Guests take meals out of this cabin, so we want a wipe-clean tray with no joints: 22 litres or more, 10 kg on its floor, and half a litre of spilt drink held. Cups must stand level.

Datum: floor, centreline, wheel axle; front −y.
- It slides in from the front through an opening 317 wide, z 266 to 510, in a frame with its face at y −181.
- It rests on pads at z 267. A sill in front has the same height.
- Plate behind: y 178, screw holes at x ±115, z 390, and a free hole of 10 at x 0, z 388.
- Lamp at x 85, holes 70 apart, and camera at x −85, holes 34 apart, both at z 474, behind the back wall.
- A rubber safety edge, 12 deep and 11 high, follows the door's rim: 358 wide, front at y −220, corners 37. It has a 1.5 lip outside and a socket 8.4 × 6.8 at x −172.5, z 275.5, which reaches back through a hole 10.4 × 8.8 in the frame.

We build 2,000 a year.

No joints means one deep moulding. ABS, 3 mm thick, gives a tub 315 mm wide at the mouth, which passes the opening with 1 mm all round. Sides and roof taper to the back so that it leaves the mould; the floor stays level for cups. It holds about 24.8 litres and lies on the pads, which carry the 100 N.

The floor runs on over the sill as an apron, to y −218. The safety edge is glued on it, and its lip hides the apron's rim with 0.5 mm to spare. Being 11 mm high, the edge is also the dam: 306 × 350 × 11 mm is over a litre. Cheeks 1.8 mm thick close its two ends in front of the frame, with a hole for the socket.

Bosses on the back reach the plate and take screws for tub, lamp and camera from behind. A 52 × 10 mm window passes the light, a 15 mm hole the camera. With its screws out, the tub draws forward.

CAD program (CadQuery, mm):

```python
"""Lower liner. Its floor runs on over the sill as an apron, which carries the switching edge; two cheeks close the edge's ends"""

import math
import cadquery as cq

LENGTH, CORNER = 466, 50
HALF_L = LENGTH / 2
SEAM, DRAFT = 0.5, 0.6
WING_Y = HALF_L - CORNER  # where doors and rear panel end
BUMPER_H = 11
BOSS_D, PILOT_D, PILOT_DEEP = 6.4, 2.3, 8.6  # for 2.9 screws in plastic
SENSOR_PITCH = 34
DECK_Z, DECK_T = 252, 5
DECK_TOP = DECK_Z + DECK_T
BACK_Y, PLATE_Y = 170, 178  # back of the liner, rear plate
PLATE_Z = 390
LINER_T, LINER_W, LINER_R, LINER_SCREW_X = 3, 315, 16, 115
LINER_PAD_T = 10
LINER_Z = (DECK_TOP + LINER_PAD_T, 509)  # 27 litres with the room behind the doors
LINER_FRONT = -WING_Y
CHEEK_T = 1.8
LAMP_X, EYE_X, LAMP_Z = 85, -85, 474  # cabin lamp and camera
EDGE_Z = LINER_Z[0] + LINER_T
EDGE_LIP = (1.5, 2.5)
LOWER_HALF_W = 179
LOWER_FRONT = 220
EDGE_SOCKET = (-172.5, 275.5)
EDGE_BOSS = (8.4, 6.8)
LED_PITCH = 70
SIDES = (-1, 1)


def facing(y, x=0, z=0):
    """Sketch in x and z; extrudes toward the front."""
    return cq.Workplane("XZ", origin=(x, y, z))


def lean(height, angle=DRAFT):
    return height * math.tan(math.radians(angle))


def pair(pitch, u=0, v=0):
    return [(u + a * pitch / 2, v) for a in SIDES]


def pad(w, h, r):
    return cq.Sketch().rect(w, h).vertices().fillet(r)


def cones(y, points, d, length, draft=DRAFT):
    """Drafted bosses or cored holes: d at the plane, growing by the draft along length."""
    cone = cq.Solid.makeCone(d / 2, d / 2 + lean(length, draft), length)
    return facing(y).pushPoints(points).eachpoint(cone, useLocalCoordinates=True)


def liner_body(inset=0):
    """The floor is level, so that cups stand; the mould draws along the middle of floor and roof."""
    (z0, z1), sections = LINER_Z, []
    for y in (LINER_FRONT, BACK_Y - inset):
        shrink = inset + lean(y - LINER_FRONT)
        bottom, top = z0 + inset, z1 + inset - 2 * shrink
        section = pad(LINER_W - 2 * shrink, top - bottom, LINER_R - inset)
        sections.append(section.moved(cq.Location((0, (bottom + top) / 2, LINER_FRONT - y))))
    return facing(LINER_FRONT).placeSketch(*sections).loft()


def apron():
    inset = EDGE_LIP[0] + SEAM
    half_w, front = LOWER_HALF_W - inset, inset - LOWER_FRONT
    r = -WING_Y - front
    u, v = half_w - r, r * math.sqrt(0.5)
    return (
        cq.Workplane("XY", origin=(0, 0, LINER_Z[0]))
        .moveTo(half_w, -WING_Y)
        .lineTo(-half_w, -WING_Y)
        .threePointArc((-u - v, -WING_Y - v), (-u, front))
        .lineTo(u, front)
        .threePointArc((u + v, -WING_Y - v), (half_w, -WING_Y))
        .close()
        .extrude(LINER_T)
    )


bosses = pair(2 * LINER_SCREW_X, 0, PLATE_Z) + pair(LED_PITCH, LAMP_X, LAMP_Z) + pair(SENSOR_PITCH, EYE_X, LAMP_Z)
boss_h = PLATE_Y - BACK_Y + 1
cheek_h = EDGE_Z + BUMPER_H - LINER_Z[0]
cheeks = facing(-WING_Y, 0, LINER_Z[0] + cheek_h / 2).rect(2 * LOWER_HALF_W, cheek_h).extrude(-CHEEK_T)

result = (
    liner_body()
    .union(apron())
    .union(cheeks)
    .cut(liner_body(LINER_T))
    .union(cones(PLATE_Y, bosses, BOSS_D - 0.4, boss_h, 2 * DRAFT))
    .cut(cones(PLATE_Y, bosses, PILOT_D + 0.1, PILOT_DEEP, -2 * DRAFT))
    .union(cones(PLATE_Y, [(0, sum(LINER_Z) / 2)], 6, boss_h, 3))  # the sprue's stub
    .cut(facing(BACK_Y, LAMP_X, LAMP_Z).placeSketch(pad(52, 10, 3)).extrude(LINER_T))
    .cut(facing(BACK_Y, EYE_X, LAMP_Z).circle(15 / 2).extrude(LINER_T))
    .cut(facing(-WING_Y, *EDGE_SOCKET).placeSketch(pad(*EDGE_BOSS, 1.5)).extrude(-CHEEK_T))
)
```
